- The fixed core of a 15 mm outrunner motor: it holds the bearings and stator and bolts to a flat plate.
- Datum: mounting face, z = 0 on the motor's axis, mm.
- Two ball bearings, 4 mm outside and 2 mm wide, one flush with z = 0 and one with its top at z = 9.4. They must be in line for 45,000 rpm.
- Stator core, 5.04 mm bore, bonded on from z = 3.6 to 8.5. Its coils lie outside radius 3.25 and hang down to z = 2.5.
- Three 1.1 mm wires leave toward -x at z = 1.2, from a joint 2.6 mm wide at radius 4 to 5.2.
- Four M2 screws from below, at 45° on a 9 mm circle, reach z = 1.5.
- Loads: 2.3 N of lift, 25 mN m peak torque.
- The rotor turns round it from z = 3 up, on a 1.5 mm shaft through both bearings. The shaft's collar runs on top of the upper bearing and a washer under the lower one, which keeps both bearings in.
- 12,000 a year, as light as practical.

Bearing alignment leads here, so I turn the base from 7075-T6 bar with both seats cut in one holding. The seats are 3.99 mm for a light press. Between them the bore narrows to 3.4 mm, which leaves a shoulder for each bearing to stop on.

The tube is 5 mm outside, so its wall at the upper bearing is only 0.5 mm; that is why I want the strong alloy. A 6.2 mm hub under the stator sets its height at z = 3.6.

The foot starts as a 13 mm disc, 2 mm thick, which clears the coils by 0.5 mm. Four notches mill it to a cross with 3.6 mm arms, one for each screw. They save mass, and the notch toward -x lets the wires out below the foot's top face. Their roots are rounded to 1.6 mm and leave 1.2 mm of wall round the lower bearing. The M2 threads go right through the arms, with 0.8 mm of metal at each side.

The model, in build123d:

```python
"""Motor base."""

import functools
import math
from build123d import *

M2 = 2
MOTOR_CIRCLE = 9
BASE_D, BASE_T, BASE_ARM_W, BASE_HUB_D = 13, 2, 3.6, 6.2
TUBE_D, TUBE_TOP, STATOR_Z, BASE_BORE_D = 5, 9.4, 3.6, 3.4
BEARING_D = 4
BEARING_W = 2
LEAD_IN = 0.15
BEARING_SEAT_D = BEARING_D - 0.01  # a light press; each bearing lies between its shoulder and the shaft's collar or washer
BOTTOM = (Align.CENTER, Align.CENTER, Align.MIN)


def turned(origin, angle, a, b=0):
    """The point a along and b to the left of the line that leaves origin at angle."""
    c, s = math.cos(math.radians(angle)), math.sin(math.radians(angle))
    return origin[0] + a * c - b * s, origin[1] + a * s + b * c


def rounded(corners):
    """A face through corners (x, y, radius)."""
    if sum(a[0] * b[1] - b[0] * a[1] for a, b in zip(corners, [*corners[1:], corners[0]])) < 0:
        corners = corners[::-1]
    points, bends = [Vector(c[:2]) for c in corners], []
    for before, here, after, (*_, r) in zip([points[-1], *points], points, [*points[1:], points[0]], corners):
        back, on = (before - here).normalized(), (after - here).normalized()
        reach = r / math.tan(math.radians(back.get_angle(on)) / 2)
        bends.append((here + back * reach, here + on * reach, on * -1))
    with BuildSketch(mode=Mode.PRIVATE) as face:
        with BuildLine():
            for (start, end, way), (following, *_) in zip(bends, [*bends[1:], bends[0]]):
                if start != end:
                    TangentArc(end, start, tangent=way)
                Line(end, following)
        make_face()
    return face.sketch if face.face().normal_at().Z > 0 else Sketch([-face.face()])


def spun(profile):
    """A solid of revolution about z through (radius, z)."""
    with BuildPart(mode=Mode.PRIVATE) as body:
        with BuildSketch(Plane.XZ):
            Polygon(*profile, align=None)
        revolve(axis=Axis.Z)
    return body.part


MOTOR_HOLES = [turned((0, 0), 45 + 90 * k, MOTOR_CIRCLE / 2) for k in range(4)]
BASE_PROFILE = [(BEARING_SEAT_D / 2 + LEAD_IN, 0), (BASE_D / 2 - LEAD_IN, 0), (BASE_D / 2, LEAD_IN), (BASE_D / 2, BASE_T), (BASE_HUB_D / 2, BASE_T), (BASE_HUB_D / 2, STATOR_Z),
                (TUBE_D / 2, STATOR_Z), (TUBE_D / 2, TUBE_TOP - LEAD_IN), (TUBE_D / 2 - LEAD_IN, TUBE_TOP), (BEARING_SEAT_D / 2 + LEAD_IN, TUBE_TOP),
                (BEARING_SEAT_D / 2, TUBE_TOP - LEAD_IN), (BEARING_SEAT_D / 2, TUBE_TOP - BEARING_W), (BASE_BORE_D / 2, TUBE_TOP - BEARING_W),
                (BASE_BORE_D / 2, BEARING_W), (BEARING_SEAT_D / 2, BEARING_W), (BEARING_SEAT_D / 2, LEAD_IN)]
BASE_NOTCH_R = 1.6
BASE_NOTCH = [(BASE_ARM_W / math.sqrt(2), 0, BASE_NOTCH_R), *((BASE_ARM_W / math.sqrt(2) + 6, side * 6, 0) for side in (-1, 1))]


@functools.cache
def make_motor_base():
    with BuildPart() as base:
        add(spun(BASE_PROFILE))
        with BuildSketch():
            with PolarLocations(0, 4):
                add(rounded(BASE_NOTCH))
        extrude(amount=BASE_T, mode=Mode.SUBTRACT)
        with Locations(*MOTOR_HOLES):
            Cylinder(M2 / 2, BASE_T, align=BOTTOM, mode=Mode.SUBTRACT)
    return base.part


result = make_motor_base()
```
